- Middle floor of a bypass contactor: live contacts and arcs behind it, the magnet in front.
- Datum, mm: centre of its back face; x across, h along, z forward.
- Two copper contacts, 5 thick, lie on the back from h ±11 outward. Their 3.5 mm tapping screws come from behind at x ±7, h ±47, reach z 11 and are live.
- A moving carrier passes through the centre: round stem of 8 with two wings, 28 × 3 overall. It slides 4.5 forward and must not turn. Its head, 49 × 18, rests at z 3.
- Armature: 24 wide, moving between z 6 and 18.5.
- Coil bobbin: back face at z 19, bore 24.5 × 20.5. In closing, the magnet presses it back with about 1,000 N.
- Case screws of 3.5 pass through at x ±20.9, h ±45.5.
- Next contactor at a pitch of 60. 9,000 a year.

An arc can burn right behind this part, so it is moulded in BMC, a thermoset that withstands arcs. A plain two-plate mould is enough, as every feature draws along z.

The plate is 56 × 108 × 3 mm, which leaves 4 mm to the next contactor. Three millimetres alone would guide the carrier poorly. A sleeve runs 6 mm further back between the contacts and makes the guide 9 mm long, with 0.2 mm of play per side. The slot for the wings stops the carrier from turning.

Four posts hold the bobbin 16 mm above the plate. They stand outside the armature's path with 1 mm to spare. Their tops are about 2.3 × 10.7 mm, so 1,000 N gives 1,000 / 100 = 10 MPa.

The contacts' screws are live. Their bosses are closed in front by 2 mm of material, which keeps the screws insulated from the magnet's side.

The part in CadQuery (millimetres):

```python
"""Contactor deck. The fixed contacts lie under z = 0; four posts carry the bobbin under the corners of its tube."""

import math
import cadquery as cq

SIDES = (-1, 1)
BAR_T = 5
BAR_D = 150
GAP = 3.3
WIPE = 1.2
STROKE = GAP + WIPE
STEM = 8
WING = (28, 3)
SLEEVE = 6
CONTACT_D = BAR_D + BAR_T
CONTACT_SCREW = (7, 47)
DECK, DECK_D = (56, 108, 3), CONTACT_D + BAR_T
HEAD, HEAD_D = (49, 18, 3), DECK_D + DECK[2]
ARMATURE_D = HEAD_D + HEAD[2]
ARMATURE_T = 8
POLE_D = ARMATURE_D + ARMATURE_T + STROKE
BOBBIN_D = POLE_D + 0.5
CASE_SCREW = (20.9, 45.5)
CASE_WALL = 2
CASE_HOLE = 4
CASE_PILOT = 3
BOBBIN_POST, CASE_BOSS = (14.3, 15.2), 14.5


def corners(x, y):
    return [(i * x, j * y) for i in SIDES for j in SIDES]


def drafted(w, l, z0, z1, r=0, draft=0.5, at=(0, 0)):
    """A block of w x l at z0 that narrows toward z1."""
    shrink = abs(z1 - z0) * math.tan(math.radians(draft))
    sections = []
    for z, less in ((z0, 0), (z1, shrink)):
        section = cq.Sketch().rect(w - 2 * less, l - 2 * less)
        if r:
            section = section.vertices().fillet(r)
        sections.append(section.moved(cq.Location(cq.Vector(0, 0, z))))
    return cq.Workplane("XY").placeSketch(*sections).loft(ruled=True).translate((*at, 0))


def peg(d, z0, z1, at=(0, 0), draft=0.6):
    """A round boss or core of diameter d at z0 that narrows toward z1."""
    high = abs(z1 - z0)
    cone = cq.Solid.makeCone(
        d / 2,
        d / 2 - high * math.tan(math.radians(draft)),
        high,
        cq.Vector(*at, z0),
        cq.Vector(0, 0, z1 - z0),
    )
    return cq.Workplane(obj=cone)


def guide(grow, z0, z1):
    """The carrier's stem with its two wings, or the room round them."""
    return peg(STEM + 2 * grow, z0, z1, draft=0.5).union(
        drafted(WING[0] + 2 * grow, WING[1] + 2 * grow, z0, z1)
    )


def deck_guide():
    return guide(0.2, DECK[2], -SLEEVE)


deck = drafted(*DECK[:2], 0, DECK[2], 4).union(guide(2.4, 0, -SLEEVE)).cut(deck_guide())
for at in corners(*BOBBIN_POST):
    deck = deck.union(drafted(2.6, 11, DECK[2], BOBBIN_D - DECK_D, at=at))
for at in corners(*CONTACT_SCREW):
    deck = deck.union(peg(7.5, DECK[2], CASE_BOSS, at))
    deck = deck.cut(peg(CASE_PILOT, 0, CASE_BOSS - CASE_WALL, at))
deck = deck.cut(
    cq.Workplane("XY").pushPoints(corners(*CASE_SCREW)).circle(CASE_HOLE / 2).extrude(DECK[2])
)

result = deck
```
